All 21 valves and blocks of an air-logic box go on one plate, so they can be fitted and piped on a bench. 40 a year, indoors. Origin: the box's centre, x across, y up.

The plate stands on four M6 standoffs, 12 high, at (±84, −174) and (±84, 190). It goes in through an opening 297 wide and 408 high. Gland nuts, 37 across corners, must stay reachable at (±42, 190) and (0, 158); a tube enters at (48, 150), and a hose at (0, −208) needs 10 all round.

Each valve has two M4 threads in its back, 10 either side of: (−90, 45) (0, 45) (90, 45) (−113, −168) (−102, 136) (−113, −135) (40, −170) (−102, 168) (−104, 6) (104, 9) (−48, −170) (−85, −35) (5, −45) (−5, −100) (0, 6) (−90, −100) (−85, −68) (102, 168) (102, 136) (−20, −135) (98, −85). Together they weigh 4 kg.

Forty-six holes in a flat sheet is laser work: every hole comes out in place in one cut, and moving a valve for one customer costs only a changed file. Galvanised sheet needs no painting afterwards.

The plate is 270 by 390, centred 7 above the origin. Its top edge at 202 passes the opening's edge at 204, and its bottom at −188 stays clear of the supply hose.

A notch, 136 wide and 68 deep, is cut from the top for the three gland nuts and the tube. The lowest nut clears it by 5.5. On either side 12.5 of metal remains next to the upper standoff holes.

At 2 thick it carries 40 N of valves on four M6 screws without trouble. The valves' screws go in from behind through 4.5 holes, and the standoffs, 12 high, leave room for their heads.

The model, in CadQuery:

```python
"""Valve plate."""

import cadquery as cq

CLEAR = {3: 3.4, 4: 4.5, 5: 5.5, 6: 6.6, 8: 9, 10: 11, 12: 13.5, 16: 18}
PLATE_W = 270
PLATE_H = 390
PLATE_T = 2
PLATE_Y = 7
PLATE_NOTCH = (136, 68)
STANDOFFS = [(x, y) for x in (-84, 84) for y in (-174, 190)]
REGULATORS_AT = [(-90, 45), (0, 45), (90, 45)]  # empty balance, loaded balance, grip
SELECTOR_AT, BOOSTER_AT, SET_DOWN_AT, SIGNALS_AT = (-85, -35), (5, -45), (-5, -100), (0, 6)
GUARD_AT, RELAY_AT, INTERLOCK_AT, LOST_AT = (-90, -100), (-85, -68), (102, 168), (102, 136)
AND_AT, MEMORY_AT, OVERSPEED_AT, LIFT_GUARD_AT = (-102, 168), (-104, 6), (104, 9), (-48, -170)
ORS_AT, START_VALVES_AT = [(-113, -168), (-102, 136)], [(-113, -135), (40, -170)]  # for the latch and for the locks; latch and run valve
MANIFOLD_AT, RESERVOIR_AT, VALVE_SCREW_X = (-20, -135), (98, -85), 10
VALVE_SCREWS = [(x + u * VALVE_SCREW_X, y) for u in (-1, 1)
                for x, y in (*REGULATORS_AT, *ORS_AT, *START_VALVES_AT, AND_AT, MEMORY_AT, OVERSPEED_AT, LIFT_GUARD_AT, SELECTOR_AT, BOOSTER_AT, SET_DOWN_AT, SIGNALS_AT,
                             GUARD_AT, RELAY_AT, INTERLOCK_AT, LOST_AT, MANIFOLD_AT, RESERVOIR_AT)]

notch = (
    cq.Workplane("XY")
    .center(0, PLATE_Y + PLATE_H / 2)
    .rect(PLATE_NOTCH[0], 2 * PLATE_NOTCH[1])
    .extrude(PLATE_T)
    .edges("|Z")
    .fillet(10)
)

plate = (
    cq.Workplane("XY")
    .center(0, PLATE_Y)
    .rect(PLATE_W, PLATE_H)
    .extrude(PLATE_T)
    .edges("|Z")
    .fillet(6)
    .cut(notch)
)

top = cq.Workplane("XY", origin=(0, 0, PLATE_T))
plate = plate.copyWorkplane(top).pushPoints(STANDOFFS).hole(7)
plate = plate.copyWorkplane(top).pushPoints(VALVE_SCREWS).hole(CLEAR[4])

result = plate
```
